- Holds one removable arm of a vacuum lifter's pad frame. Distances run from the frame's centre along the arm's axis, which lies 31 degrees from level.
- Root: the frame's upright outer face, 258 mm to the side of the centre.
- Arm: 45 mm square tube, pushed in from outside by hand. Its inner end lies at 320 mm and its first fitting begins at 478 mm.
- A 10 mm pin, put in by hand from the front, locks the arm at 385 mm.
- Load: two pads, at 492 and 768 mm, pull with 558 N each at right angles to the frame when the glass lies flat.
- The pads' own mounts take up 7 mm of unevenness.
- 600 a year.

The arm is a square tube, so a larger square tube is the natural socket. S355 tube of 51 x 51 x 2.5 mm has a 46 mm bore, which gives the 45 mm arm 1 mm to slide in by hand, paint included.

It is sawn with a 31 degree mitre to lie on the frame's face, 301 mm out along the arm, and ends at 470 mm, just short of the arm's first fitting. That gives 150 mm of overlap. The 1 mm of play then lets the outer pad move about 2.5 mm either way, within the 7 mm its mount can take.

Bending is worst at the root: 558 N x (191 + 467) mm = 367 N m, or 49 MPa against 355 MPa yield. The thin wall is enough.

The pin's hole is 10.2 mm, drilled through front and back, 84 mm from the root.

The part in build123d (millimetres):

```python
"""Arm socket. x runs out along the arm's axis from the root, 301 mm from the frame's centre; z is square to the frame."""

from math import cos, radians, sin
from build123d import *

FRAME = 516
FRAME_TUBE = 51
SOCKET_WALL = 2.5
ARM_ANGLE = 31
ARM_COS = cos(radians(ARM_ANGLE))
SOCKET_FROM, SOCKET_TO = FRAME / 2 / ARM_COS, 470
ARM_PIN_HOLE = 10.2
ARM_PIN_R = 385


def sawn(section, length, start=0, end=0):
    """Stock along x from 0, its ends mitred about z."""
    extrude(section, length + 100, both=True)
    for x, mitre, keep in ((0, start, Keep.TOP), (length, end, Keep.BOTTOM)):
        split(bisect_by=Plane((x, 0, 0), z_dir=(cos(radians(mitre)), -sin(radians(mitre)), 0)), keep=keep)


def box_section(width, height, wall):
    with BuildSketch(Plane.YZ) as section:
        RectangleRounded(width, height, 2 * wall)
        RectangleRounded(width - 2 * wall, height - 2 * wall, wall, mode=Mode.SUBTRACT)
    return section.sketch


with BuildPart() as socket:
    sawn(box_section(FRAME_TUBE, FRAME_TUBE, SOCKET_WALL), SOCKET_TO - SOCKET_FROM, ARM_ANGLE)
    with Locations((ARM_PIN_R - SOCKET_FROM, 0)):
        Hole(ARM_PIN_HOLE / 2)

result = socket.part
```
